Torch cables pass through the last axis of a welding robot. Design the lining that separates them from the gears; it turns with the tool flange. Datum: the reducer's output face, z toward the arm.

- A torch cable of 40 mm must pass and be pulled through from either end.
- The flange holds the part in a 50 mm bore from z = -17 to -1.6. Above that it has a shallow recess of 62 mm, with an O-ring of 58 mm inside diameter.
- The reducer's output has a 55 mm bore. Beyond it a 51 mm bore, turning at up to 1,875 rpm, reaches to z = 49.
- A lip seal for a 50 mm shaft sits in the wrist housing from z = 51.5 to 55.5.
- Assembly screws pass across the top, their lowest edge at z = 57.5.
- The flange turns 360 degrees either way.
- 300 a year.

The seal and the fast 51 mm bore both fix the outside at 50 mm, which leaves 0.5 mm of air to the moving part. With a 46 mm bore the wall is 2 mm and a 40 mm cable has 3 mm round it.

The seal needs a hard, smooth surface. The tube is C45 steel, which has only about 200 HB as bought, so it is turned, induction-hardened to at least 45 HRC from z = 50 to the top, and then ground. Blackening, kept oiled, slows rust.

The lower 10 mm is ground to 50.06 mm and pressed into the flange. A collar 53 mm across and 2 mm high stops on the floor of the recess and sets the depth. It stays inside the O-ring and clears the output's bore by 1 mm.

The top ends at z = 57. That is 1.5 mm past the seal and 0.5 mm below the screws. The tube goes up through the seal against its lip, and for that a 50 mm shaft should taper to about 46.5 mm. The 0.5 mm chamfer here stops at 49 mm, and the 2 mm wall has no room for the rest. So a smooth plastic cone that widens from 45 to 50 mm is plugged into the top for fitting. Its rim laps over the chamfer, so that the lip meets no groove, and it is drawn out upward before the screws go in. Both ends of the bore are chamfered, so that the cable's jacket does not catch as it is drawn in.

The part in build123d (millimetres):

```python
"""Wrist tube."""

import math
from build123d import *

LEAD_IN = 0.5
GROUND_PRESS = 0.06


def rounded(face, corners):
    for x, y, r in (c for c in corners if len(c) > 2):
        face = face.fillet_2d(r, [min(face.vertices(), key=lambda v: math.hypot(v.X - x, v.Y - y))])
    return face


def outline(corners):
    """A sketch through corners (x, y) or (x, y, radius)."""
    clockwise = sum(a[0] * b[1] - a[1] * b[0] for a, b in zip(corners, [*corners[1:], corners[0]])) < 0
    return rounded(Face(Wire.make_polygon([c[:2] for c in corners[:: -1 if clockwise else 1]])), corners)


def turn(profile, face=Plane.XY, mode=Mode.ADD):
    """Revolves (radius, height) corners about the face's normal, into the part in hand."""
    half = face.location * (Plane.XZ * outline(profile))
    revolve(half, Axis(face.origin, face.z_dir), mode=mode)


def shoulder(d, low, high, start=LEAD_IN, end=LEAD_IN):
    """Corners of one diameter of a turned piece, with the chamfers at its ends (negative in a bore)."""
    way = math.copysign(1, high - low)
    return [*([(d / 2 - start, low)] if start else []), (d / 2, low + way * abs(start)), (d / 2, high - way * abs(end)), *([(d / 2 - end, high)] if end else [])]


CORD_GROOVE = (2.7, 1.6)
R6_Z = -88  # the reducer's output face: the brief's datum, 88 mm below this program's origin
FLANGE_BORE = 50
TUBE6_BORE = 46
TUBE6_COLLAR = 53
TUBE6_FLOOR = R6_Z - CORD_GROOVE[1]
KEY_WAY_FLOOR = -31


def tube6_profile():
    low, high = TUBE6_FLOOR - 10, KEY_WAY_FLOOR
    return [*shoulder(TUBE6_BORE, high, low, -LEAD_IN, -LEAD_IN), *shoulder(FLANGE_BORE + GROUND_PRESS, low, TUBE6_FLOOR, LEAD_IN, 0), *shoulder(TUBE6_COLLAR, TUBE6_FLOOR, TUBE6_FLOOR + 2, 0, 0), *shoulder(FLANGE_BORE, TUBE6_FLOOR + 2, high, 0)]


# Induction-hardened to at least 45 HRC from z = -38 to the top, then ground.
# A cone plugged into the top, 45 to 50 mm, leads it through the seal's lip.
with BuildPart() as tube:
    turn(tube6_profile())

result = tube.part
```
